On a laser head, a small scanner motor sticks out of a flat block and is open to dust and knocks. Design a cap for it.

The motor is a plain steel cylinder, 22 mm in diameter, and stands 14 mm out of the block's face. Its 4 mm cable leaves from the middle of the free end and needs about 12 mm of room before it is led out along the same axis. A neighbouring cover begins 20 mm from the motor's axis, so the cap has to stay inside that radius.

There are no threads in the block's face for it, and none can be added. It must come off without disturbing the motor. The head is moved quickly by a robot, so the cap has to be positively held. We make 200 heads a year, and the other parts of the head are bare-metal coloured.

Everything about it is round, so it is turned from 6061 bar in small batches and left bare to match the head.

The cap holds onto the motor itself. Its 22.1 mm bore slips over the 22 mm body, and an M4 set screw through the side, 7 mm from the block, bears at the middle of the 14 mm that stands out. The wall is 6 mm thick because the screw needs that much thread. The outside is then 34 mm, 3 mm inside the neighbour's limit.

The bore is 29 mm deep, which leaves 15 mm behind the motor for the cable. The 4 mm end wall has a 6 mm hole on the axis, so the cable passes straight out.

To take the cap off, one loosens the screw and slides it back along the cable. The outer end is bevelled, and the rim that meets the block has a small chamfer.

The model, in FreeCAD:

```python
"""Galvo cap."""

import FreeCAD as App
import Part
from FreeCAD import Vector


def spun(profile):
    """A solid of revolution about Z, from corners (diameter, level)."""
    points = [Vector(diameter / 2, 0, level) for diameter, level in profile]
    half = Part.Face(Part.makePolygon(points + points[:1]))
    return half.revolve(Vector(0, 0, 0), Vector(0, 0, 1), 360)


def hole(place, direction, diameter, depth, above=0):
    """A cylinder to cut from a place into the part, begun that far above the place."""
    return Part.makeCylinder(diameter / 2, depth + above, place - direction * above, direction)


CAP_GRUB = Vector(-17, 0, 7)

cap = spun([(22.1, 0), (33, 0), (34, 0.5), (34, 31), (30, 33), (6, 33), (6, 29), (22.1, 29)])
cap = cap.cut(hole(CAP_GRUB, Vector(1, 0, 0), 4, 8, above=1))

result = cap
Part.show(result)
```
